- One of a pair of wheels that turn a rubber track round at the front of a carrier.
- Datum: the track's middle plane; distances run outward along the axle.
- Track: flat lane from 41 to 88 mm, bent to 120 mm radius. Guide horns stand inside 41 mm and reach 26 mm in from the lane, to 94 mm radius.
- Axle boss and collar: end at 34 mm.
- Bearings: two 30205, outer rings 52 mm in diameter, at 50.25 to 63.25 and 67.25 to 80.25 mm. The rings turn with the wheel.
- Seal: 55 mm outside, 7 mm wide, from 37 mm. A 52 mm pressed cap closes the outer end.
- Loads: 11 kN radially, or 2.8 kN sideways from the horns on the rim.
- Mass: 6 kg at most. Stones and mud.
- Quantity: 400 a year.

A solid disc as wide as the rim would weigh about 12 kg, twice the limit. I join a 9 mm rim to the hub with an 8 mm web, which brings the wheel to under 5 kg. Ductile iron takes knocks from stones and casts this shape in sand from a simple pattern, with 3 degrees of draft.

The rim is 240 mm across and 39 mm wide. It runs from 46 to 85 mm, 5 mm clear of the horns and inside the lane's outer edge. Its edges are chamfered by 2 mm.

The tread, hub faces and bores are turned. Both bearing rings press home against a 4 mm rib between them, in 51.98 mm bores that grip them as the wheel turns. The seal stops on its own step.

The part in build123d (millimetres):

```python
"""Idler wheel."""

import math
from build123d import *

ON_BASE = (Align.CENTER, Align.CENTER, Align.MIN)
IDLER_D = 240
LEAD_IN = 0.8
BEARING_D = 52
BEARING_W = 16.25
SEAL_D = 55
SEAL_W = 7
HUB_D = 66
HUB_L = 52
HUB_BORE = BEARING_D - 0.02  # N7: the cups turn with the wheel
HUB_RIB_BORE, HUB_RIB_W = 45, 4  # both cups are pressed home against this rib, back to back
SEAT_FROM = 10  # from the hub's inner face to the back of the first cone
HUB_RIB_FROM = SEAT_FROM + BEARING_W
RIM_FROM, RIM_W, RIM_T, RIM_EDGE, WEB_T, CAST_R, CAST_DRAFT = 9, 39, 9, 2, 8, 4, 3
WEB_Z = RIM_FROM + RIM_W / 2


def bore_edges(part, diameter):
    """The two end circles of a round face along z."""
    circles = [e for e in part.edges().filter_by(GeomType.CIRCLE) if abs(2 * e.radius - diameter) < 0.005]
    groups = ShapeList(circles).group_by(Axis.Z)
    return groups[0] + groups[-1]


def wheel_blank(diameter, stock=0):
    """Rim, web and hub as cast, with stock on the faces that are turned. z = 0 is the hub's inner face."""
    slope, rim_r = math.tan(math.radians(CAST_DRAFT)), diameter / 2 - RIM_T
    half = []
    for way, hub_end in ((-1, -stock), (1, HUB_L + stock)):
        web, face = WEB_Z + way * WEB_T / 2, WEB_Z + way * (RIM_W / 2 + stock)
        hub_r = HUB_D / 2 + slope * (abs(WEB_Z + way * WEB_T / 2 - (HUB_L if way > 0 else 0)))
        half.append([(0, hub_end), (HUB_D / 2 - slope * stock, hub_end), (hub_r, web), (rim_r - slope * (RIM_W - WEB_T) / 2, web), (rim_r + slope * stock, face), (diameter / 2 + stock, face)])
    parting = [(diameter / 2 + stock + slope * RIM_W / 2, WEB_Z)] if stock else []
    with BuildPart() as blank:
        with BuildSketch(Plane.XZ) as section:
            Polygon(*half[0], *parting, *half[1][::-1], align=None)
            fillet(section.vertices().filter_by(lambda v: abs(abs(v.Y - WEB_Z) - WEB_T / 2) < 0.01), CAST_R)
        revolve(axis=Axis.Z)
    return blank.part


diameter = IDLER_D

with BuildPart() as part:
    add(wheel_blank(diameter))
    chamfer(bore_edges(part, diameter), RIM_EDGE)
    Hole(HUB_RIB_BORE / 2)
    Cylinder(HUB_BORE / 2, HUB_RIB_FROM, align=ON_BASE, mode=Mode.SUBTRACT)  # seats for 30205 cups
    with Locations((0, 0, HUB_RIB_FROM + HUB_RIB_W)):
        Cylinder(HUB_BORE / 2, HUB_L, align=ON_BASE, mode=Mode.SUBTRACT)
    Cylinder(SEAL_D / 2, SEAL_W, align=ON_BASE, mode=Mode.SUBTRACT)  # the seal stops on this step
    chamfer(bore_edges(part, HUB_BORE), LEAD_IN / 2)
    chamfer(bore_edges(part, SEAL_D).group_by(Axis.Z)[0], LEAD_IN)

result = part.part
```
